A 35 mm top-hat rail holds a small switch by two fixed hooks below and this sprung latch above. A screwdriver must release it.

Datum: rail centre line (y up), the latch's own middle (x), and the rail's seat on the switch body.

- Rail: upper edge at y = 17.5, lip 1 mm thick, lying behind the seat.
- Body: a flat guide 16.4 wide and 3 deep, whose front wall lies 3.1 in front of the seat. A square obstacle 6.8 wide, centred on y = 21, stands in its middle and must be straddled.
- Below the guide, both side walls have a shoulder at y = -0.15, then ramps that open from x = ±9 to ±10.4 at y = -3.
- Slots through the guide's back wall, from x = ±3.4 to ±6 and open at the top, give a way to the rail.
- The body's top, at y = 27, has a recess 8.4 wide that runs from the guide to 11.2 in front of the seat. Its floor at y = 26.3 stops the latch at rest. A pocket in that floor, 4.6 x 4 and 1.1 deep, leaves room for the blade's tip.
- Motion: 2 mm up to release, with its own return. It must snap over the rail by hand and stay captive.
- Indoors, in a warm cabinet, for years at rest. 100,000 a year.

The latch needs a return force, and the body already offers ramps, so the spring can be part of the piece. I mould it in acetal, which flexes well and slides dry.

Two legs run down beside the obstacle. They are 2 mm wide at the root and taper to about 1.6 mm at the barbs. Their barbs reach x = ±10. Lifting the latch draws them up the ramps, which squeezes the legs and pushes the latch back; at 2 mm the shoulders stop it. To snap in, each barb must pass x = 8.2. That is 1.8 mm over a free length of 19.6 mm, or a strain of about 1.5 x 2 x 1.8 / 19.6² = 1.4%. At rest the barbs barely press on the ramps, because acetal creeps under steady load.

Two catches reach 1.5 mm behind the rail's lip, so 2 mm of lift clears it. Their sloped backs let the rail push them aside. A pad with a 4.6 x 4 mm eye takes the screwdriver's blade.

CAD program (build123d, mm):

```python
"""Rail latch. It straddles the square obstacle, a screwdriver well of the switch body (the base). A blade through the eye in its pad lifts it.

X and Y are the brief's. Z points to the front of the switch, and the rail's seat lies at Z = -54 (RAIL_FLOOR).
"""

from build123d import *

ADD, CUT = Mode.ADD, Mode.SUBTRACT
DRAFT = 0.6
PLAY = 0.2
BLOCK_TOP = 27
FLOOR_BACK = -50.9
RAIL_FLOOR = -54
RAIL = 35.2
RAIL_SLOT = 1.2
RAIL_REACH = 1.6
LATCH_W, LATCH_T, LATCH_PAD, LATCH_PAD_Z, LATCH_SEAT = 16, 2.7, 8, -43, 26.3
PRONG_W = 2
PRONG_TIP = -2
PRONG_BARB = 2
LATCH_EYE = (4.6, 4)
TERMINAL_Y = 21
WELL_W = 2 * TERMINAL_Y - RAIL  # over the walls of the screwdriver well that the latch straddles


def prism(places, size, start, end, mode=ADD, plane=Plane.XY, taper=DRAFT):
    """A boss or pocket at each place, round or oblong, that narrows from start to end."""
    with BuildSketch(plane.offset(start), mode=Mode.PRIVATE) as outline:
        with Locations(*places):
            Rectangle(*size) if isinstance(size, tuple) else Circle(size / 2)
    extrude(outline.sketch, end - start, taper=taper, mode=mode)


def across(corners, left, right, mode=ADD):
    """A (Y, Z) outline, drawn out along X."""
    with BuildSketch(Plane.YZ.offset(left), mode=Mode.PRIVATE) as outline:
        Polygon(*corners, align=None)
    extrude(outline.sketch, right - left, dir=(1, 0, 0), mode=mode)


def mirrored(corners):
    return [*corners, *[(-a, b) for a, b in reversed(corners)]]


def latch_eye(mode=CUT):
    prism([(0, FLOOR_BACK - PLAY / 2 + LATCH_EYE[1] / 2)], LATCH_EYE, -2 * BLOCK_TOP, -LATCH_SEAT, mode, Plane.XZ, taper=0)


front, top = FLOOR_BACK - PLAY / 2, LATCH_SEAT + 1.1
half, prong, inner, catch = LATCH_W / 2, LATCH_W / 2 - PRONG_W, WELL_W / 2 + PLAY, RAIL_FLOOR - RAIL_SLOT
barb, eye = half + PRONG_BARB, LATCH_EYE[0] / 2  # at rest the barbs press only 0.1 into their ramps, since acetal creeps
with BuildPart() as latch:
    with BuildSketch(Plane.XY.offset(front)):  # two spring legs ride on the base's ramps and hook under its shoulders
        Polygon(*mirrored([(eye, LATCH_SEAT), (eye, TERMINAL_Y + inner), (inner, TERMINAL_Y + inner), (inner, RAIL / 2), (prong, RAIL / 2),
                           (prong + 0.5, PRONG_TIP - 3.5), (half - 0.3, PRONG_TIP - 3.5), (barb, PRONG_TIP - 0.6), (barb, PRONG_TIP), (half, PRONG_TIP - 0.6),
                           (half, LATCH_SEAT), (LATCH_PAD / 2, LATCH_SEAT), (LATCH_PAD / 2, top)]), align=None)
    extrude(amount=-LATCH_T)
    prism([(0, (LATCH_SEAT + top) / 2)], (LATCH_PAD, top - LATCH_SEAT), front, LATCH_PAD_Z)
    latch_eye()
    nose = [(RAIL / 2, front - LATCH_T), (RAIL / 2, catch), (RAIL / 2 - RAIL_REACH, catch), (RAIL / 2 - RAIL_REACH, catch - 0.5),
            (RAIL / 2, catch - 2.4), (RAIL / 2 + 1.5, catch - 2.4), (TERMINAL_Y + 1, front - LATCH_T)]
    for x in (inner, PLAY - prong):  # two catches with their lead-in
        across(nose, x, x + prong - PLAY - inner)

result = latch.part
```
